The cylinder of a welding clamp needs its tube. Datum: bore axis and lower end.

- A 100 mm piston runs in it at 0.5 MPa. End covers enter 7 mm below and 8.5 mm above, sealed by O-rings.
- Plates clamp it at heights 0 and 122.5 mm with four M12 bolts at (±56, ±57), about 60 kN in all.
- The piston's seal travels from 19 to 105.5 mm.
- Two G3/8 air fittings with 15 mm bodies look toward +x. Arms 50 mm thick swing in the middle plane, from 71 mm off the axis outward.
- Two magnetic sensors toward −x, 30 mm long, with feet 8 x 4.2 mm and necks 6 mm wide, read at heights 37 and 106 mm. They must come out with the cylinder in place.
- Side plates stand at y = ±71.
- 300 yearly; one dedicated tool is allowed.

Sensor slots and port bosses can run the full length, so one extrusion die gives the whole outline in 6063. Bore, ports and slot gaps are then machined. The bore is hard anodised and honed for the seal.

With 112 mm outside, the wall is 6 mm, and 5.3 mm under the sensor slots. Air stresses it there by only 0.5 × 100/10.6 = 4.7 MPa, and the bolts press it by less than 35 MPa.

The ports lie at y = ±36, which leaves 3.5 mm between a fitting's body and the arm. They are 11.5 mm from the ends. Their 5 mm orifices open beyond the end covers, and in work the piston's seal never crosses them. It must pass one when barrel and piston are put together, though, and the orifices' edges in the bore are drawn sharp: round them by about 0.3 mm before anodising, or they can cut the seal.

The T-slots are at y = ±39, also beside the arm, so a straight key reaches the sensors' screws. Around height 71.5 mm the slot lips are cut away over 42 mm, and a 30 mm sensor comes out there. Chamfers at both mouths of the bore lead the seals in.

CAD program (build123d, mm):

```python
"""Barrel."""

from build123d import *

lead = 0.5  # chamfer on mouths and edges


def pair(x, y):
    return [(-x, y), (x, y)]


bore = 100
mid_screws = pair(34.5, 181)
top_z, top_t = 335.5, 22
mid_t = 20
mid_z = mid_screws[0][1] + mid_t / 2
barrel_od, barrel_l, barrel_mouth = 112, top_z - top_t - mid_z, 0.8
boss_x, boss_w, port_y, port_from_end, orifice, orifice_depth = 62, 22, 36, 11.5, 5, 32
port_d = 16.66
port_core = 15
port_thread = 10
port_drilled = 13
ports = [(port_y, barrel_l - port_from_end), (-port_y, port_from_end)]  # clamp, release
track_x, track_w, track_floor, track_y, track_slot, track_mouth, track_lip = 50, 16, 43, 39, 8.4, 6.4, 2.5  # toward -x, one on each side of the arm
track_gap_z, track_gap = 71.5, (32, 10)  # here the lips are cut away, so that a switch comes out with the cylinder shut


def hole(spots, d, depth=None, on=Plane.XY, mouth=lead):
    """Holes with a chamfered mouth, sunk from a plane."""
    with Locations(on), Locations(*spots):
        Hole(d / 2, depth)
        Cone(d / 2, d / 2 + mouth, mouth, align=(Align.CENTER, Align.CENTER, Align.MAX), mode=Mode.SUBTRACT)


def underside(z):
    return Plane(origin=(0, 0, z), x_dir=(1, 0, 0), z_dir=(0, 0, -1))


def barrel_outline():
    with BuildSketch() as outline:
        Circle(barrel_od / 2)
        with Locations(*[(0, y) for y, _ in ports]):
            Rectangle(boss_x, boss_w, align=(Align.MIN, Align.CENTER))
        with Locations((0, -track_y), (0, track_y)):
            Rectangle(track_x, track_w, align=(Align.MAX, Align.CENTER))
        with Locations((-track_floor, -track_y), (-track_floor, track_y)):  # T-slots for the switches
            Rectangle(track_x - track_lip - track_floor, track_slot, align=(Align.MAX, Align.CENTER), mode=Mode.SUBTRACT)
            Rectangle(track_x, track_mouth, align=(Align.MAX, Align.CENTER), mode=Mode.SUBTRACT)
        corners = [(boss_x, y + s * boss_w / 2) for y, _ in ports for s in (-1, 1)] + [(-track_x, y + s * track_w / 2) for y in (-track_y, track_y) for s in (-1, 1)]
        fillet([outline.vertices().sort_by_distance(spot)[0] for spot in corners], 1)
    return outline.sketch


face = Plane.YZ.offset(boss_x)
with BuildPart() as barrel:
    extrude(barrel_outline(), barrel_l)
    for end in (Plane.XY.offset(barrel_l), underside(0)):
        hole([(0, 0)], bore, barrel_l, end, mouth=barrel_mouth)
    hole(ports, port_d, port_thread, face, mouth=0.3)
    with Locations(face), Locations(*ports):
        Hole(port_core / 2, port_drilled)
        Hole(orifice / 2, orifice_depth)
    with BuildSketch(Plane.YZ.offset(-track_x)):
        with Locations(*pair(track_y, track_gap_z)):
            SlotCenterToCenter(*track_gap, rotation=90)
    extrude(amount=track_lip, mode=Mode.SUBTRACT)

result = barrel.part
```
